Schools will swap our electric gripper for tools of their own, so it must come off the robot whole, without being opened. I'd like a piece that stays between the two.

On the robot's side is an ISO 9409-1-31.5-4-M5 flange, 7 mm thick: a recess 20 mm across and 3 mm deep, four M5 threads on a 31.5 mm circle, and a 5 mm dowel hole on the same circle, midway between two threads. On the gripper's side is a round socket, 44 mm in bore and 10 mm deep, whose middle is open to moving parts that come within 13 mm of the flange. Its mouth has to stand 2 mm off the flange. Two M4 countersunk screws come in through the socket's wall from opposite sides, 7.5 mm from the flange and at right angles to the dowel.

A 2 kg workpiece sits 139 mm out, and quick moves may double its weight: allow 6 N m of bending. The roll drive twists with up to 9.7 N m. Light weight is welcome. 150 a year.

The gripper hides the flange's screws once it is on, so the adapter is bolted down first and the gripper slides over it. That makes it a stepped disc, turned from 6061 in two chuckings, with the holes cut on the mill, and anodised black.

A spigot, 19.97 mm across and 2.5 mm long, centres it in the flange's recess and stays off the bottom. A collar, 50 mm across and 2 mm thick, sets the socket's mouth at its height and takes the bending. Above it the body is 43.97 mm across, so the gripper slides on without shake, and ends at 11.5 mm, 0.5 mm short of the socket's end and 1.5 mm from the moving parts.

The M5 heads sink into 9.5 mm counterbores with 4 mm of metal under them. They end 2.5 mm below the top, clear of the gripper. A 5 mm dowel, gripped in a hole 0.02 mm under size, clocks the piece.

The side threads are M4, 10 mm deep. Twisting with 9.7 N m puts 220 N on each screw at 22 mm radius.

The model, in CadQuery:

```python
"""Gripper adapter. Stays on the ISO 9409 flange; the gripper slides over it whole, and is held by two screws from the sides."""

import cadquery as cq

PITCH = {2: 0.4, 3: 0.5, 4: 0.7, 5: 0.8, 6: 1.0}
CLEAR = {2: 2.2, 3: 3.4, 4: 4.5, 5: 5.5, 6: 6.6, 8: 9}
SLIP = 0.015
TIGHT = 0.02  # a hole that grips a pin is reamed so much under it
TOOL_PCD = 31.5
TOOL_RECESS = (10, 3)
ADAPTER_R, ADAPTER_END, COLLAR_R, FRAME_Z, ADAPTER_SCREW_Z = 22, 11.5, 25, 2, 7.5


def tapped(on, d, depth):
    """Blind threads, drilled three pitches deeper."""
    thread = on.circle(d / 2).extrude(-depth)
    drill = on.circle((d - PITCH[d]) / 2).extrude(-(depth + 3 * PITCH[d]))
    return thread.union(drill)


ADAPTER_SEAT, ADAPTER_THREAD = 4, 10

collar = cq.Workplane("XY").circle(COLLAR_R).extrude(FRAME_Z).edges("%CIRCLE").chamfer(0.3)
spigot = (
    cq.Workplane("XY")
    .circle(TOOL_RECESS[0] - SLIP)
    .extrude(0.5 - TOOL_RECESS[1])
    .faces("<Z")
    .edges()
    .chamfer(0.4)
)
body = (
    cq.Workplane("XY", origin=(0, 0, FRAME_Z))
    .circle(ADAPTER_R - SLIP)
    .extrude(ADAPTER_END - FRAME_Z)
    .faces(">Z")
    .edges()
    .chamfer(0.5)
)

part = (
    collar.union(spigot)
    .union(body)
    .faces(">Z")
    .workplane(origin=(0, 0, ADAPTER_END))
    .polarArray(TOOL_PCD / 2, 45, 360, 4)
    .cboreHole(CLEAR[5], 9.5, ADAPTER_END - ADAPTER_SEAT)
    .faces(">Z")
    .workplane(origin=(0, 0, ADAPTER_END))
    .pushPoints([(0, TOOL_PCD / 2)])
    .hole(5 - TIGHT)
)

screw = tapped(cq.Workplane("YZ", origin=(ADAPTER_R, 0, ADAPTER_SCREW_Z)), 4, ADAPTER_THREAD)

result = part.cut(screw).cut(screw.mirror("YZ"))
```
